The top cover of an underwater vehicle protects its foam float and gives it a smooth, bright back. Coordinates are (port, aft, up) in mm, with the deck 374 up.

- Side frames stand at ±280. The deck is the rim of an open tray with drain slots in its floor. It runs from -475 to 474 aft, and a notch for the camera, 124 wide, reaches from the bow back to -150.
- The float below reaches ±267 and 474 up, with 67 mm chamfers along its top edges. Ahead of -250 and aft of 170 it is only 460 up, and aft of 320 only 449.
- Four posts carry the cover: ±166 at -329 aft, tops 462.2 up, and ±166 at 365 aft, tops 451.2 up. Each takes an M10 hand knob, 36 across and 6 high, which should not stand proud.
- A camera 98 wide swings on the centreline, back to -166 aft.
- A vertical propeller, in a duct 204 wide, draws water from above at 52 aft. A lifting eye stands ahead of its motor, forward to -43.
- A sonar 84 across passes through at (156, -55).
- A tether post (205 aft) and a plug (271 aft) must be reached by hand.
- Air and water must escape quickly.
- Sun, salt, -10 to 40 °C; 40 a year.

ASA keeps its colour and toughness in sunlight. At 40 a year a large thin shell suits vacuum-forming, which needs one male tool. That asks for 3° of draft and generous radii: 68 mm at the shoulders and 12 mm at the well's lip.

The skin is drawn 2.8 mm thick, which only the crown keeps. Two lobes pass either side of the camera, and the well is formed in the same sheet. The well has about 2.4 times the area of its mouth, so forming thins it to about 1.2 mm on average, and a plug must push the sheet in to spread that evenly. The sides stand at 275 mm, 5 mm inside the frames, and the rim stops 0.5 mm above the deck.

Each knob sits in a dimple with a flat 40 mm across, and its top is about 2 mm below the crown at its middle; the rear edges of the aft pair come level with it. The other openings are cut after forming: 87 mm for the sonar, and a hand hole 84 x 130 mm over post and plug, so that the cover lifts off over the post. Eighteen 25 mm vents along the shoulders let air out on diving, and the last of it leaves round the sonar. On lifting they let air in, while the water drains through the tray below.

The part in FreeCAD (millimetres):

```python
"""Fairing."""

import FreeCAD as App
import Part
from FreeCAD import Vector
from math import cos, radians, sin, sqrt, tan


def oblong(x0, x1, y0, y1, radius):
    return [(x0, y0, radius), (x1, y0, radius), (x1, y1, radius), (x0, y1, radius)]


CLEAR = {3: 3.4, 4: 4.5, 5: 5.5, 6: 6.6, 8: 9, 10: 11}  # ISO 273 medium
WIDTH = 600
MEMBER_Y = [-200, 205, 421]
DECK_Z = 374
NOTCH_X = 62
NOTCH_Y = -150
FAIRING_X, FAIRING_BOW, FAIRING_STERN, FAIRING_T, FAIRING_DRAFT, FAIRING_GAP = 275, -463, 472, 2.8, 3, 0.5
LOBE_R, QUARTER_R, SHOULDER_R = 104, 85, 68
CROWN_Y, CROWN_Z, CROWN_R = -40, 485, 3600
WELL_Y, WELL_R, WELL_LIP = 52, 107, 12
KNOBS = [(side * 166, y, z) for y, z in ((-329, 465), (365, 454)) for side in (-1, 1)]
KNOB_D = 36
DIMPLE_R = 8
VENT_D, VENT_Y, BOW_VENT_ANGLES, VENT_RISE = 25, [-275, -198, -121, 240, 313, 386], [-50, 0, 50], (41, 53)
ANCHOR_Y = MEMBER_Y[1]
TETHER_Y = 271
HAND_HOLE = oblong(-42, 42, ANCHOR_Y - 19, TETHER_Y + 45, 25)  # the fairing lifts over post and shackle, and a hand reaches the tether's plug
FLOAT_TOP = 474
SONAR_X, SONAR_Y, SONAR_D = 156, -55, 84
SONAR_HOLE = SONAR_D + 3
UP = Vector(0, 0, 1)
PORT = Vector(1, 0, 0)


def both_sides(corners):
    """The corners of one half, followed by their mirror images about x = 0."""
    return [*corners, *[(-c[0], *c[1:]) for c in reversed(corners)]]


def outline(corners, z):
    """A level wire through square corners (x, y, radius), each rounded."""
    points = [Vector(c[0], c[1], z) for c in corners]
    arcs = []
    for i, corner in enumerate(points):
        radius = corners[i][2]
        back = (points[i - 1] - corner).normalize()
        ahead = (points[(i + 1) % len(points)] - corner).normalize()
        middle = corner + (back + ahead) * (radius * (1 - sqrt(0.5)))
        arcs.append((corner + back * radius, middle, corner + ahead * radius))
    edges = []
    for arc, following in zip(arcs, arcs[1:] + arcs[:1]):
        edges.append(Part.Arc(*arc).toShape())
        edges.append(Part.LineSegment(arc[2], following[0]).toShape())
    return Part.Wire(edges)


def slab(corners, z0, z1):
    """An outline extruded from z0 to z1."""
    return Part.Face(outline(corners, z0)).extrude(Vector(0, 0, z1 - z0))


def holes(places, diameter, depth):
    """Cylinders that run into the faces at these places (point, normal)."""
    return [Part.makeCylinder(diameter / 2, depth, point, normal * -1) for point, normal in places]


def fairing_plan(inset):
    outer, inner, bow = FAIRING_X - inset, NOTCH_X + 1 + inset, FAIRING_BOW + inset
    return both_sides([(outer, FAIRING_STERN - inset, QUARTER_R - inset), (outer, bow, LOBE_R - inset), (inner, bow, LOBE_R - inset), (inner, NOTCH_Y + inset, inner - 4)])


def crown(y):
    """Height of the fairing's top."""
    return CROWN_Z - CROWN_R + sqrt(CROWN_R**2 - (y - CROWN_Y) ** 2)


def fairing_body(inset, skirt=0):
    """The solid under the fairing's skin, set in by inset and run on below the deck by skirt."""
    lean = tan(radians(FAIRING_DRAFT))
    foot, top = DECK_Z - skirt, CROWN_Z + 10
    # the drafted walls keep their distance, so each level is a plan with its own inset
    sections = [outline(fairing_plan(inset + (z - DECK_Z) * lean), z) for z in (foot, top)]
    body = Part.makeLoft(sections, True, True)

    # turned a quarter to keep the cylinder's seam off the crown
    start = Vector(-WIDTH / 2, CROWN_Y, CROWN_Z - CROWN_R)
    body = body.common(Part.makeCylinder(CROWN_R - inset, WIDTH, start, PORT).rotated(start, PORT, 90))
    roof = max(body.Faces, key=lambda f: f.CenterOfMass.z)
    body = body.makeFillet(SHOULDER_R - inset, roof.Edges)

    body = body.cut(Part.makeCone(WELL_R + inset - skirt * lean, WELL_R + inset + (top - DECK_Z) * lean, top - foot, Vector(0, WELL_Y, foot)))
    centre = Vector(0, WELL_Y, CROWN_Z)
    mouth = [e for e in body.Edges if e.BoundBox.ZMin > FLOAT_TOP - 6 and e.Vertexes[0].Point.distanceToPoint(centre) < WELL_R + 14]
    body = body.makeFillet(WELL_LIP - inset, mouth)

    seat = KNOB_D / 2 + 2 + 0.3 * inset
    for x, y, z in KNOBS:
        # dimples under the knobs
        body = body.cut(Part.makeCone(seat, seat + 21, 14, Vector(x, y, z - inset)))
        cones = [f for f in body.Faces if isinstance(f.Surface, Part.Cone)]
        flank = min(cones, key=lambda f: f.CenterOfMass.distanceToPoint(Vector(x, y, z)))
        body = body.makeFillet(DIMPLE_R - inset, [e for e in flank.Edges if e.BoundBox.ZMin > z - inset + 0.1])
    return body


def vents():
    """Places on the fairing's shoulder, square to its skin."""
    inset = SHOULDER_R + 1.5
    lobe_x, lobe_y = (FAIRING_X + NOTCH_X + 1) / 2, FAIRING_BOW + LOBE_R
    feet = [(FAIRING_X - inset, y, 90, VENT_RISE[0]) for y in VENT_Y]
    feet += [(lobe_x + (LOBE_R - inset) * sin(radians(a)), lobe_y - (LOBE_R - inset) * cos(radians(a)), a, VENT_RISE[1]) for a in BOW_VENT_ANGLES]
    places = []
    for side in (-1, 1):
        for x, y, heading, rise in feet:
            out = Vector(side * sin(radians(heading)) * cos(radians(rise)), -cos(radians(heading)) * cos(radians(rise)), sin(radians(rise)))
            places.append((Vector(side * x, y, crown(y) - SHOULDER_R) + out * SHOULDER_R, out))
    return places


def make_fairing():
    fairing = fairing_body(0).cut(fairing_body(FAIRING_T, 5))
    # the gap above the deck
    fairing = fairing.cut(Part.makeBox(WIDTH, 1000, 20, Vector(-WIDTH / 2, -500, DECK_Z + FAIRING_GAP - 20)))
    tools = holes([(point + out * 2, out) for point, out in vents()], VENT_D, 10)
    tools += holes([(Vector(*knob), UP) for knob in KNOBS], CLEAR[10], 5)
    tools.append(slab(HAND_HOLE, DECK_Z, CROWN_Z))
    tools += holes([(Vector(SONAR_X, SONAR_Y, CROWN_Z + 1), UP)], SONAR_HOLE, 10)
    for tool in tools:
        fairing = fairing.cut(tool)
    return fairing


result = make_fairing()
Part.show(result)
```
